Behind a toy robot's face we need one piece that shows as its mouth, holds both eye lenses, keeps each lamp's light in its own eye, and leads sound to the microphone.

Datum: head centre; x sideways, y up, z forward. The skin is a barrel about x, radius 35, curving in sideways on a 66.9 arc.

- Mouth opening: 0.15 outside the corners (±11.4, -11.7), (±9, -15.6), (±3.4, -17.9), rounded 0.9, 6 and 12.
- Lenses at (±18, 2.8): flanges 20.4 across and 1.05 thick, on seats at z 25. They are hollow behind, 15.5 across, to 1.2 under the skin.
- Face posts, 4.6 across, at (0, 8) and (±16, -12), end at z 19. The lamp board is screwed to them there.
- Microphone on that board at (0, -14.8), in a soft sleeve 8.4 across and 3.9 high, to be squeezed by 0.5.

Falls from 850 mm. 100,000 a year.

One plate does all four jobs. It is injection moulded in black ABS, because black stops the lamps' light.

The plate is 56 by 33 and 2.2 thick. Its front lies at z 23.8, which leaves the lens flanges 1.2 of room for their 1.05. Three tubes with 5.1 bores slide over the posts and reach back to z 19, so the board's screws hold board, plate and lenses at once.

The mouth stands forward through its opening and ends 0.3 under the skin. Behind each lens a cup, 15.1 across with walls of 1.2, reaches almost to the lens's front. An 8.4 hole in it lets the light out as a pupil, and its wall shades the lens from the other eye's lamp.

The sleeve's seat is 8.8 across with its floor at z 22.4, 3.4 from the board, which gives the squeeze. An oval duct leads from it to a 2.4 hole in the mouth. A core hole on each side of the duct keeps the mouth from being a thick lump that would sink.

CAD program (build123d, mm):

```python
"""Mouth insert. The mouth, on a plate that holds both lenses and shades their lamps."""

import math
from functools import cache
from itertools import accumulate
from build123d import *

FRONT = 1
DRAFT = 1.0
PIN_DRAFT = 0.7
FAR = 45  # beyond every shell
POST_D = 4.6
TUBE_D = 7.3
HEAD_R, HEAD_END_R, HEAD_HALF = 35, 24.8, 35.5
RIM_X = 40.5
EYES = [(-18, 2.8), (18, 2.8)]
EYE_D = 18
EYE_RING_R = 4.2
MOUTH = [(-11.4, -11.7, 0.9), (11.4, -11.7, 0.9), (9, -15.6, 6), (3.4, -17.9, 12), (-3.4, -17.9, 12), (-9, -15.6, 6)]
MIC_AT, MIC_HOLE = (0, -14.8), 2.4
EYE_BOARD_Z, EYE_BOARD_SCREWS = 19, [(0, 8), (-16, -12), (16, -12)]
INSERT_PLATE = [(-28, 12.6, 9), (-28, -8, 6), (-19, -16.5, 3), (-9, -20.6, 3), (9, -20.6, 3), (19, -16.5, 3), (28, -8, 6), (28, 12.6, 9)]
INSERT_Z = (21.6, 23.8)
SLEEVE_D = 8.4
SLEEVE_SEAT = 22.4


def slope(degrees):
    return math.tan(math.radians(degrees))


def outline(points, z=0, inset=0, smooth=False):
    """A closed wire at height z, drawn in by inset: a spline, or straight lines through (x, y, corner radius)."""
    spots = [Vector(p[0], p[1], z) for p in points]
    ring = lambda items: list(zip(items[-1:] + items, items, items[1:] + items[:1]))
    up = Vector(0, 0, math.copysign(1, sum(b.cross(c).Z for _, b, c in ring(spots))))
    moved = []
    for a, b, c in ring(spots):
        before, after = up.cross((b - a).normalized()), up.cross((c - b).normalized())
        middle = (before + after).normalized()
        moved.append(b + middle * (inset / (1 if smooth else middle.dot(before))))
    if smooth:
        return Wire([Edge.make_spline(moved, periodic=True, parameters=[0, *accumulate((c - b).length for _, b, c in ring(spots))])])
    corners = []
    for point, (a, b, c) in zip(points, ring(moved)):
        into, out = (b - a).normalized(), (c - b).normalized()
        if len(point) < 3 or not point[2]:
            corners.append([b])
            continue
        radius = max(point[2] - math.copysign(1, into.cross(out).dot(up)) * inset, 0.25)
        half = math.radians(into.get_angle(out)) / 2
        corners.append([b - into * radius * math.tan(half), b + (out - into).normalized() * radius * (1 / math.cos(half) - 1), b + out * radius * math.tan(half)])
    edges = []
    for _, here, after in ring(corners):
        edges += [Edge.make_three_point_arc(*here)] if len(here) > 1 else []
        edges.append(Edge.make_line(here[-1], after[0]))
    return Wire(edges)


def prism(points, z0, z1, inset=0, draft=DRAFT, smooth=False):
    """An outline at z0, narrowing toward z1 by its draft (widening, if that is negative)."""
    return Solid.make_loft([outline(points, z0, inset, smooth), outline(points, z1, inset + abs(z1 - z0) * slope(draft), smooth)], ruled=True)


def pin(at, d, z0, z1, draft=0):
    """A round pin, d across at z0, narrowing toward z1 by its draft."""
    place, length = Plane((*at, z0), x_dir=(1, 0, 0), z_dir=(0, 0, z1 - z0)), abs(z1 - z0)
    return Solid.make_cone(d / 2, d / 2 - length * slope(draft), length, place) if draft else Solid.make_cylinder(d / 2, length, place)


def oval(x, y, wide, high, z0, z1, draft=DRAFT):
    ends = ((z0, 0), (z1, abs(z1 - z0) * slope(draft)))
    return Solid.make_loft([Wire([Edge.make_ellipse(wide / 2 - less, high / 2 - less, Plane((x, y, z)))]) for z, less in ends], ruled=True)


def common(shape, *others):
    for other in others:
        shape = Part(shape.intersect(other).solids())
    return shape


def turned(*profile, side=0):
    """A body about x from runs of (x, radius): two points are a line, more a spline. With side, only that half."""
    points = [[Vector(x, r, 0) for x, r in run] for run in profile]
    edges = [Edge.make_spline(run) for run in points if len(run) > 2]
    path = [[Vector(points[0][0].X, 0, 0)], *points, [Vector(points[-1][-1].X, 0, 0)]]
    edges += [Edge.make_line(*run) for run in points if len(run) == 2]
    edges += [Edge.make_line(a[-1], b[0]) for a, b in zip(path, path[1:] + path[:1]) if (a[-1] - b[0]).length > 1e-6]
    face = Face(Wire(edges))
    return Solid.revolve(face, 180, Axis((0, 0, 0), (side, 0, 0))) if side else Solid.revolve(face.rotate(Axis.X, -90), 360, Axis.X)


def barrel_run(inset, half, start=None):
    """The head's outline from ear to ear, or from start on: an arc."""
    radius, start = (HEAD_HALF ** 2 + (HEAD_R - HEAD_END_R) ** 2) / (2 * (HEAD_R - HEAD_END_R)), start or -half
    return [(x, HEAD_R - radius + math.sqrt((radius - inset) ** 2 - x * x)) for x in (start + (half - start) * k / 8 for k in range(9))]


@cache
def barrel(inset, side=0):
    return turned(barrel_run(inset, RIM_X), side=side)


def mouth_hollows(grown=0):
    """The microphone's duct, and a core hole on each side of it."""
    x, y = MIC_AT
    ovals = [(x, y, 5, 3.8), *[(x + k * 6.7, y + 0.6, 3.6, 2.6) for k in (-1, 1)]]
    return [common(barrel(1.7 - grown, FRONT), oval(u, v, wide + 2 * grown, high + 2 * grown, INSERT_Z[0] - 1, FAR)) for u, v, wide, high in ovals]


back, front = INSERT_Z
with BuildPart() as insert:
    add(prism(INSERT_PLATE, back, front))
    add(common(barrel(0.3, FRONT), prism(MOUTH, back + 0.5, FAR, draft=PIN_DRAFT)))
    add([common(barrel(1.4, FRONT), pin(at, EYE_D - 2.9, back + 0.5, FAR, PIN_DRAFT)) for at in EYES])
    add([pin(at, TUBE_D + 0.3, back + 0.5, EYE_BOARD_Z, DRAFT) for at in EYE_BOARD_SCREWS])
    add([common(barrel(2.7, FRONT), pin(at, EYE_D - 5.3, back - 1, FAR, PIN_DRAFT)) for at in EYES], mode=Mode.SUBTRACT)
    add([*mouth_hollows(), pin(MIC_AT, SLEEVE_D + 0.4, back - 1, SLEEVE_SEAT)], mode=Mode.SUBTRACT)
    add([pin(at, 2 * EYE_RING_R, back, FAR) for at in EYES] + [pin(MIC_AT, MIC_HOLE, back, FAR)], mode=Mode.SUBTRACT)
    add([pin(at, POST_D + 0.5, EYE_BOARD_Z - 1, front + 1, PIN_DRAFT) for at in EYE_BOARD_SCREWS], mode=Mode.SUBTRACT)

result = insert.part
```
